- Tunes one string of a lute, and holds the pitch by friction alone. The player twists it while pushing it in with up to 30 N.
- Datum: the pegbox's middle, on the peg's axis.
- Seats: two brass bushes with one common 1 in 20 taper. Grip's side: 9.41 mm at 21 mm out, 8.96 mm at 12 mm. Far side: 7.76 mm at 12 mm, 7.31 mm at 21 mm.
- String: up to 0.85 mm thick, pulling up to 50 N. It winds between the cheeks, within 11 mm of the datum, and must be anchored there.
- A second peg on the same side lies about 52 mm away at the datum and splays off by 11 degrees. Fingers must fit between the two.
- 900 a year.

One taper runs through both seats, 8.4 mm across at the middle, cut in one chucking so that both bushes bear together. The string pulls with 50 × 4.6 = 230 N mm. At a friction of 0.15, a push of about 9 N wedges the peg enough to hold that.

The taper goes on 7 mm past the outer bush, which leaves room to seat deeper as it wears. A 1.5 mm cross hole takes the string's end. Bending there is about 10 MPa, which rosewood carries easily.

The grip widens from 18.5 to 31 mm as turned, and six flats are then routed on it for the fingers. Two such grips leave about 40 mm between them. The whole peg is 150.5 mm long, with a slightly domed end, and is painted black.

The model, in FreeCAD:

```python
"""Peg."""

import math

import FreeCAD as App
import Part
from FreeCAD import Vector

EDGE = 0.3
PEG_D, PEG_TAPER, STRING_HOLE = 8.4, 1 / 20, 1.5  # the taper wedges in both bushes and holds the tuning
PEG_TIP = -20.5
PEG_NECK = 28
PEG_END = 130
PEG_DOME = 2
GRIP_Z, GRIP_D, GRIP_END_D, GRIP_FLATS = 44, 18.5, 31, 0.86  # as turned, and the share left across the flats


def peg_radius(z):
    return (PEG_D + PEG_TAPER * z) / 2


FLAT_SLOPE = GRIP_FLATS * (GRIP_END_D - GRIP_D) / 2 / (PEG_END - PEG_DOME - GRIP_Z)

shoulder = PEG_END - PEG_DOME
dome_radius = ((GRIP_END_D / 2) ** 2 + PEG_DOME**2) / (2 * PEG_DOME)
dome_x = GRIP_END_D / 4
dome_z = PEG_END - dome_radius + math.sqrt(dome_radius**2 - dome_x**2)

top = Vector(0, 0, PEG_END)
neck = Vector(peg_radius(PEG_NECK), 0, PEG_NECK)
grip = Vector(GRIP_D / 2, 0, GRIP_Z)
grip_end = Vector(GRIP_END_D / 2, 0, shoulder)

# the neck arc leaves the taper tangentially
across = Vector(1, 0, -PEG_TAPER / 2).normalize()
chord = grip - neck
neck_radius = chord.Length**2 / (2 * chord.dot(across))
neck_centre = neck + across * neck_radius
neck_middle = neck_centre + ((neck + grip) * 0.5 - neck_centre).normalize() * neck_radius

shank = Part.makePolygon([
    top,
    Vector(0, 0, PEG_TIP),
    Vector(peg_radius(PEG_TIP) - EDGE, 0, PEG_TIP),
    Vector(peg_radius(PEG_TIP + EDGE), 0, PEG_TIP + EDGE),
    neck,
])
profile = Part.Wire(shank.Edges + [
    Part.Arc(neck, neck_middle, grip).toShape(),
    Part.LineSegment(grip, grip_end).toShape(),
    Part.Arc(grip_end, Vector(dome_x, 0, dome_z), top).toShape(),
])
part = Part.Face(profile).revolve(Vector(0, 0, 0), Vector(0, 0, 1), 360)

flat = Part.makeBox(GRIP_D, GRIP_END_D, 2 * PEG_END, Vector(0, -GRIP_END_D / 2, -PEG_END))
flat.rotate(Vector(0, 0, 0), Vector(0, 1, 0), math.degrees(math.atan(FLAT_SLOPE)))
flat.translate(Vector(GRIP_FLATS * GRIP_D / 2, 0, GRIP_Z))
for i in range(6):
    part = part.cut(flat.rotated(Vector(0, 0, 0), Vector(0, 0, 1), 60 * i))

string_hole = Part.makeCylinder(STRING_HOLE / 2, 2 * PEG_D, Vector(0, -PEG_D, 0), Vector(0, 1, 0))
result = part.cut(string_hole).removeSplitter()
Part.show(result)
```
